One sheet of the 62 mm long stator core of a 7.1 N m servo motor.
- Outside: shrunk into an aluminium bore, 100 H7. It must stay tight with both at 120 °C.
- Inside: a ten-pole rotor, 60.5 mm over its wrap, turns at 2,500 rpm. Its magnets are 15 mm wide and give about 0.8 T in the gap.
- Twelve coils, one round each tooth, 64 turns of 0.78 mm insulated wire, wound from the bore by a needle that needs 2.5 mm between the insulators on neighbouring teeth.
- The core must be clocked the same way in stacking, winding and shrinking.
- Peak torque 21.5 N m.
- 496,000 sheets a year.

The field alternates at 2,500 / 60 x 5 = 208 Hz, so the core is built from 0.5 mm electrical steel. A progressive die stamps each sheet as a closed ring, which keeps the bore true without joining segments. Bonding varnish on the strip turns the stack into one core when baked.

The teeth are 8 mm wide: 0.8 T x 15 / 8 = 1.5 T. The yoke carries half of that flux and is 4 mm at its thinnest. Tooth tips 12.6 mm wide leave a slot mouth of about 3.4 mm, so insulators may overhang the tips a little and the needle still passes.

The bore is 61.5 mm, for a 0.5 mm running gap. The rim is ground on the baked core to 100.16 mm. Aluminium outgrows steel by about 0.1 mm at 120 °C, and the fit starts at least 0.125 mm tight. A 3 mm round notch behind one tooth clocks the core where the yoke is deepest.

The part in CadQuery (millimetres):

```python
"""Stator lamination."""

from math import cos, radians, sin, tan
import cadquery as cq

SLOTS, STATOR_D, STATOR_BORE, SHRINK_FIT = 12, 100, 61.5, 0.16
SHEET_T = 0.5
TOOTH_W, YOKE_Y, TOOTH_ROOT_R = 8, 44.5, 0.25
INDEX_D, INDEX_ANGLE = 3, 240  # a notch behind one tooth sets the core in the stacking, winding and shrinking fixtures
TIP_W, TIP_Y, NECK_Y = 12.6, 31.1, 32.8


def slope(angle):
    return tan(radians(angle))


def polar(r, angle):
    return r * cos(radians(angle)), r * sin(radians(angle))


def turned(point, angle):
    x, y = point
    return x * cos(radians(angle)) - y * sin(radians(angle)), x * sin(radians(angle)) + y * cos(radians(angle))


def slot_corners():
    """One slot beside the tooth that points along y, from its mouth in the bore round to the next tooth."""
    side = [(TIP_W / 2, STATOR_BORE / 2 - 2), (TIP_W / 2, TIP_Y), (TOOTH_W / 2, NECK_Y), (TOOTH_W / 2, YOKE_Y)]
    return [*side, (YOKE_Y * slope(180 / SLOTS), YOKE_Y), *(turned((-x, y), -360 / SLOTS) for x, y in side[::-1])]


def stator_slot():
    corners = slot_corners()
    slot = cq.Workplane("XY").polyline(corners).close().extrude(SHEET_T)
    for index in (3, 5):
        root = cq.selectors.NearestToPointSelector((*corners[index], SHEET_T / 2))
        slot = slot.edges(root).fillet(TOOTH_ROOT_R)
    return slot


def stator(d):
    body = cq.Workplane("XY").circle(d / 2).circle(STATOR_BORE / 2).extrude(SHEET_T)
    slot = stator_slot()
    for i in range(SLOTS):
        body = body.cut(slot.rotate((0, 0, 0), (0, 0, 1), i * 360 / SLOTS))
    notch = cq.Workplane("XY").center(*polar(STATOR_D / 2, INDEX_ANGLE)).circle(INDEX_D / 2).extrude(SHEET_T)
    return body.cut(notch)


result = stator(STATOR_D + SHRINK_FIT)
```
